This part fixes the index finger of a prosthetic hand to the palm frame. All positions are from the knuckle axis.

- Finger base: flat rear face 10.5 mm behind the axis, 15 mm round. It has two M2 threads, 4.5 mm toward the palm side and 3.3 mm to either side. A 2 mm dowel between them stands 3 mm proud.
- Frame: flat face 10.5 mm toward the back of the hand, 4.5 mm thick. It is drilled to suit, for M2 x 8 countersunk screws from its far side.
- A 1.6 mm tendon sheath slants through at 45°. Its centre is 2.4 mm toward the back at the base's face, and 6.4 mm toward the back 4 mm further behind.
- Load: 100 N on the stretched fingertip's pad, 72.5 mm ahead of the axis, pushing toward the back of the hand.
- Dry indoor use; 3 a year.

The load tips the finger over the bracket's front edge, 83 mm behind the fingertip's pad. What counts is how far behind that edge the frame screws sit.

A 4 mm plate stands against the finger base. Screws in the middle of its foot would have a lever of 2 mm. Two heels, 4 mm long and 4 mm thick, carry the M2 threads 6 mm behind the edge instead. Each screw then takes 100 x 83 / 6 / 2 = 692 N, or 334 MPa on 2.07 mm², a third of what the plate alone would give.

The heels leave 5 mm between them, and an 8 x 2.2 mm slot in the plate lets the slanting sheath through. The dowel hole is reamed and places the finger; the two screw holes beside it have clearance. The palm-side corners are rounded by 3 mm, and the rear face has a shallow notch at that edge.

It is milled from 7075-T6, whose strength the short M2 threads need.

CAD program (build123d, mm):

```python
"""Index bracket."""

from collections import namedtuple
from build123d import *

PITCH = {1.6: 0.35, 2: 0.4, 2.5: 0.45, 3: 0.5, 4: 0.7, 6: 0.75, 35: 1}
CLEARANCE = {1.6: 1.8, 2: 2.2, 2.5: 2.7}
FINGER_D = 15
FINGER_R = FINGER_D / 2
KNUCKLE_Y = -10
BASE_L, BRACKET_T, BRACKET_CORNER_R, INDEX_NOTCH_DEPTH = 10.5, 4, 3, 1.5
BASE_SCREW_Y = 4.5
BASE_SCREW_Z = 3.3
FOOT_SCREW_Z = 5
HEEL_L, HEEL_T, HEEL_GAP = 4, 4, 5
RIM_Y = 0.5
Bore = namedtuple("Bore", "at along d depth kind mouth", defaults=("drill", 0))  # kind: drill, ream, flat or tap; mouth: diameter of its chamfer


def core_depth(hole):
    """A tapped hole is drilled two pitches deeper than its thread."""
    return hole.depth + 2 * PITCH[hole.d]


def pilot(hole):
    """The drill for a hole: the tap's core, a little under the reamer, or the hole's own size."""
    return round({"tap": hole.d - PITCH.get(hole.d, 0), "ream": round(hole.d - (0.1 if hole.d < 3 else 0.2), 1)}.get(hole.kind, hole.d), 2)


def sink(holes):
    """Cuts the holes into the part that is being built."""
    tools = []
    for hole in holes:
        mouth = Plane(hole.at, z_dir=hole.along)
        tools.append(Solid.make_cylinder(hole.d / 2, hole.depth, mouth))
        if hole.kind == "tap":
            tools.append(Solid.make_cylinder(pilot(hole) / 2, core_depth(hole), mouth))
        if hole.mouth:
            tools.append(Solid.make_cone(hole.mouth / 2, hole.d / 2 - 0.1, (hole.mouth - hole.d) / 2 + 0.1, mouth))
    for tool in tools:
        add(tool, mode=Mode.SUBTRACT)


def strip(x0, x1, y0, y1, mode=Mode.ADD):
    with Locations((x0, y0)):
        Rectangle(x1 - x0, y1 - y0, align=Align.MIN, mode=mode)


BRACKET_BACK, BRACKET_FOOT = -BASE_L - BRACKET_T, KNUCKLE_Y - RIM_Y
BRACKET_HOLES = [*(Bore((BRACKET_BACK, BASE_SCREW_Y, z), (1, 0, 0), CLEARANCE[2], BRACKET_T) for z in (-BASE_SCREW_Z, BASE_SCREW_Z)),
                 Bore((BRACKET_BACK, BASE_SCREW_Y, 0), (1, 0, 0), 2, BRACKET_T, "ream")]
FOOT_HOLES = [Bore((BRACKET_BACK - HEEL_L / 2, BRACKET_FOOT, z), (0, 1, 0), 2, HEEL_T, "tap") for z in (-FOOT_SCREW_Z, FOOT_SCREW_Z)]
notched = True

with BuildPart() as bracket:
    with BuildSketch(Plane.YZ.offset(BRACKET_BACK)) as face:
        strip(BRACKET_FOOT, FINGER_R, -FINGER_R, FINGER_R)
        fillet(face.vertices().group_by(Axis.X)[-1], BRACKET_CORNER_R)
        with Locations((-4.7, 0)):
            SlotOverall(8, 2.2, mode=Mode.SUBTRACT)  # the sheath's way
    extrude(amount=BRACKET_T)
    with BuildSketch(Plane.YZ.offset(BRACKET_BACK)):
        strip(BRACKET_FOOT, BRACKET_FOOT + HEEL_T, -FINGER_R, FINGER_R)
        strip(BRACKET_FOOT, 0, -HEEL_GAP / 2, HEEL_GAP / 2, Mode.SUBTRACT)
    extrude(amount=-HEEL_L)
    if notched:
        with BuildSketch(Plane.YZ.offset(BRACKET_BACK)):
            with Locations((FINGER_R, 0)):
                SlotOverall(11, 2.4)
        extrude(amount=INDEX_NOTCH_DEPTH, mode=Mode.SUBTRACT)
    sink(BRACKET_HOLES + FOOT_HOLES)

result = bracket.part
```
